- Carries the main fuse, relay, two contactors and fuse block of a tracked robot, 0.6 kg in all, and braces the hull's side walls against each other.
- Datum: middle of the shelf's upper face; x across the hull, y to the rear, z up.
- Walls: 5052 sheet, 5 mm, inner faces at x = ±167. The hull is welded, then painted.
- M4 × 8 screws come from above through 3 mm feet at (-131, -11), (-63, -11), (-131, 15), (-63, 15), (-30, -21), (-30, 39), (22, -21), (22, 39), (58, 0) and (132, 0).
- The contactors' feet reach from y = -26 to 44, between x = -52 and 44.
- Battery face at y = -34.
- Motor behind: axis along x at y = 85, z = 34, 84 across; its flange and standoffs, 116 across, fill x = -167 to -119.
- Another motor's flange below reaches z = -11.
- 100 a year.

The shelf has to join two 5052 walls inside a welded hull, so it is 5052 too, laser-cut flat and welded in at both ends. It needs no folds.

Thickness follows from the screws. An M4 × 8 passes a 3 mm foot and leaves 5 mm of thread, so 5 mm plate uses all of it. The underside then clears the lower motor's flange by about 6 mm.

The main strip is 334 × 52 mm. It ends 8 mm behind the battery and is deep enough for the fuse, relay and fuse block. The contactors need more depth, to y = 44, but a full-width shelf that deep would hit the rear motor's flange, which comes forward to y = 38 at this level. So only a tongue, 108 mm wide, runs back to y = 44. There the motor's body is still 11 mm away.

The ten holes are drilled and tapped after cutting.

The part in CadQuery (millimetres):

```python
"""Shelf. Braces the walls, and holds fuses and contactors where a hand reaches them under the lid.
Here z = 0 is the underside; the brief's datum, the upper face, lies at z = 5."""

import cadquery as cq

HULL_X = 172
SIDE_T = 5
INNER_X = HULL_X - SIDE_T
SHELF_Y = (94, 146)
SHELF_T = 5
SHELF_TONGUE = (54, 44)


def spot(x, y, angle=0):
    return cq.Location((x, y, 0), (0, 0, 1), angle)


def unit_holes(size, at=(0, 0)):
    """The holes in the tabs of a box that stands on that spot."""
    return [(spot(*at) * cq.Location((s * (size[0] / 2 + 6), 0, 0))).toTuple()[0][:2] for s in (-1, 1)]


CONTACTOR = (48, 44, 52)
FUSE = (56, 30, 28)
PRECHARGE = (56, 20, 26)
FUSE_BLOCK = (62, 50, 30)
ON_SHELF = {"Fuse": (FUSE, [(-97, -11)]), "Precharge relay": (PRECHARGE, [(-97, 15)]), "Contactor": (CONTACTOR, [(-30, 9, 90), (22, 9, 90)]), "Fuse block": (FUSE_BLOCK, [(95, 0)])}


def tab_holes(units):
    return [p for size, spots in units.values() for at in spots for p in unit_holes(size, at)]


tongue = (
    cq.Workplane("XY")
    .box(2 * SHELF_TONGUE[0], SHELF_TONGUE[1], SHELF_T, centered=(True, False, False))
    .edges("|Z")
    .fillet(5)
)

result = (
    cq.Workplane("XY")
    .box(2 * INNER_X, SHELF_Y[1] - SHELF_Y[0], SHELF_T, centered=(True, True, False))
    .union(tongue)
    .faces(">Z")
    .workplane(origin=(0, 0, SHELF_T))
    .pushPoints(tab_holes(ON_SHELF))
    .hole(4)
)
```
